A rover's 450 mm wheel needs a web that joins its hub to its tread. All sizes are from the axle.

- Hub: a 64 mm spigot, 3 mm long, and twelve M5 threads on a 90 mm circle.
- A 134 mm clamping plate on the outside, with twelve M5 threads on 116 mm.
- Tread: 24 flat steps, 15 degrees apart, their inner faces 190 mm out.
- At every third step, two M5 standoffs on each side, 182 mm out and 11 mm either side of the step's middle.
- At the other 16 steps, a sheet angle with three 4 mm rivets, 182 mm out at 11 mm pitch.
- Loads: 1,320 N upward, 660 N sideways at the ground, and 191 N m of drive torque.
- Abrasive dust, outdoors. 16 a year.

The web has to centre on the hub, back up 24 flat treads and pass 191 N m. Everything lies in one plane, so it is a flat disc of 4 mm 5052-H32, cut by laser. Only the 64 mm centre hole is bored afterwards, because it locates the wheel.

The outline is a 24-sided polygon, 189.9 mm from the axle to each flat. Every tread step then lies along a straight edge, with 0.1 mm to spare. Holes at 182 mm keep about 5 mm of metal outside the standoff screws.

At the hub, 191 N m on a 45 mm radius is 4.2 kN, or 354 N for each of twelve screws. Against 4 mm of sheet that is 18 MPa of bearing pressure. The sideways load bends the disc at the edge of the clamping plate, and that is the case to test.

CAD program (CadQuery, mm):

```python
"""Wheel disc."""

import math

import cadquery as cq

CLEAR = {3: 3.4, 4: 4.5, 5: 5.5, 6: 6.6, 8: 9}
RIVET_HOLE = 4.2

LINK_PCD = 90
LINK_SCREWS = 12
SPIGOT_D = 64
TREAD_R = 190
GROUSERS = 24
DISC_T = 4
BRACKETS = 8
SPACER_R = 182
BRACKET_PITCH = 11
HUB_PLATE_PCD = 116
SIDES = (-1, 1)


def turned(points, angles):
    """The points, repeated at each angle about the middle of the wheel."""
    return [
        (
            x * math.cos(math.radians(a)) - y * math.sin(math.radians(a)),
            x * math.sin(math.radians(a)) + y * math.cos(math.radians(a)),
        )
        for a in angles
        for x, y in points
    ]


ALL_GROUSERS = [360 * k / GROUSERS for k in range(GROUSERS)]
ALL_BRACKETS = [360 * k / BRACKETS for k in range(BRACKETS)]
BETWEEN_BRACKETS = [a for k, a in enumerate(ALL_GROUSERS) if k % (GROUSERS // BRACKETS)]

flat_r = TREAD_R - 0.1
corner = (flat_r, flat_r * math.tan(math.pi / GROUSERS))
bracket_holes = [(SPACER_R, side * BRACKET_PITCH) for side in SIDES]
disc_rivets = [(SPACER_R, k * BRACKET_PITCH) for k in (-1, 0, 1)]

result = (
    cq.Workplane("XY")
    .polyline(turned([corner], ALL_GROUSERS))
    .close()
    .circle(SPIGOT_D / 2)
    .extrude(DISC_T)
    .faces(">Z")
    .workplane(origin=(0, 0, 0))
    .polarArray(LINK_PCD / 2, 0, 360, LINK_SCREWS)
    .hole(CLEAR[5])
    .polarArray(HUB_PLATE_PCD / 2, 0, 360, LINK_SCREWS)
    .hole(CLEAR[5])
    .pushPoints(turned(bracket_holes, ALL_BRACKETS))
    .hole(CLEAR[5])
    .pushPoints(turned(disc_rivets, BETWEEN_BRACKETS))
    .hole(RIVET_HOLE)
)
```
